Staff of a prize machine open a locked door and find this panel, where they read game counts and set how hard two claws grip. It stands upright between two steel walls 430 mm apart; its datum is the middle between them. The door opening shows x = ±177 and z up to +93, and cash boxes stand below z = -120. It carries four counters (cut-out 42 by 26, flange 64 by 32), two voltmeters (cut-out 42 by 42, flange 64 by 48), each with two screws 54 apart, and six potentiometers with M8 necks and 18 mm knobs. All are wired from behind. Thumb pressure is the only load. The machines are moved often by van, and 200 panels are needed a year.

The panel has to fill a 430 mm gap and hold twelve bought units where a hand and an eye reach them. I fold it from 1.2 mm DC01: a face 150 high, with a 20 mm flange turned back at each end. The flanges lie flat on the walls for spot welds, so no screws can shake loose in the van.

Each player's units keep to their own half. The counters are at x = ±135, one above the other with 8 mm between flanges, and the voltmeters at x = ±50. The outermost flange ends at 167, inside the 177 that the door shows. The knobs stand in a row at z = -45, 45 mm apart within each half, which leaves 27 mm between them for fingers.

Cut-outs, 9 mm neck holes and 2.6 mm pilots for tapping screws are all lasered in the flat, and powder goes on after welding.

CAD program (FreeCAD, mm):

```python
"""Service panel."""

import FreeCAD as App
import Part
from FreeCAD import Vector

SHEET = 1.2
CLEAR = {3: 3.4, 4: 4.5, 5: 5.5, 6: 6.6, 8: 9}  # ISO 273 clearance holes
PILOT = 2.6
LIP = 20  # spot-welded flanges
BAY_HALF = 215  # coin bay between the bulkheads
SERVICE_H = 150
COUNTERS, COUNTER_CUT, COUNTER_SCREWS = [(s * 135, z) for s in (-1, 1) for z in (45, 5)], (42, 26), 54
METERS, METER_CUT = [(-50, 25), (50, 25)], (42, 42)
KNOBS = [(s * x, -45) for s in (-1, 1) for x in (40, 85, 130)]
Y = Vector(0, 1, 0)


def block(half, front, back, height, radius):
    """A block with its two upright front edges rounded."""
    box = Part.makeBox(2 * half, back - front, height, Vector(-half, front, -height / 2))
    edges = [e for e in box.Edges if abs(e.CenterOfMass.z) < 1e-6 and abs(e.CenterOfMass.y - front) < 1e-6]
    return box.makeFillet(radius, edges)


def windows(size, spots, r):
    cutters = []
    for x, z in spots:
        box = Part.makeBox(size[0], SHEET + 2, size[1], Vector(x - size[0] / 2, -1, z - size[1] / 2))
        edges = [e for e in box.Edges if abs(e.CenterOfMass.y - SHEET / 2) < 1e-6]
        cutters.append(box.makeFillet(r, edges))
    return cutters


def holes(d, spots):
    return [Part.makeCylinder(d / 2, SHEET + 2, Vector(x, -1, z), Y) for x, z in spots]


def around(at, du):
    """Two spots du apart about at."""
    return [(at[0] - du / 2, at[1]), (at[0] + du / 2, at[1])]


def make_service_panel():
    outside = block(BAY_HALF, 0, LIP, SERVICE_H, 2 * SHEET)
    inside = block(BAY_HALF - SHEET, SHEET, LIP + 1, SERVICE_H + 2, SHEET)
    panel = outside.cut(inside)
    cutters = windows(COUNTER_CUT, COUNTERS, 1) + windows(METER_CUT, METERS, 1)
    cutters += holes(PILOT, [spot for at in COUNTERS + METERS for spot in around(at, COUNTER_SCREWS)])
    cutters += holes(CLEAR[8], KNOBS)
    return panel.cut(cutters).removeSplitter()


result = make_service_panel()
Part.show(result)
```
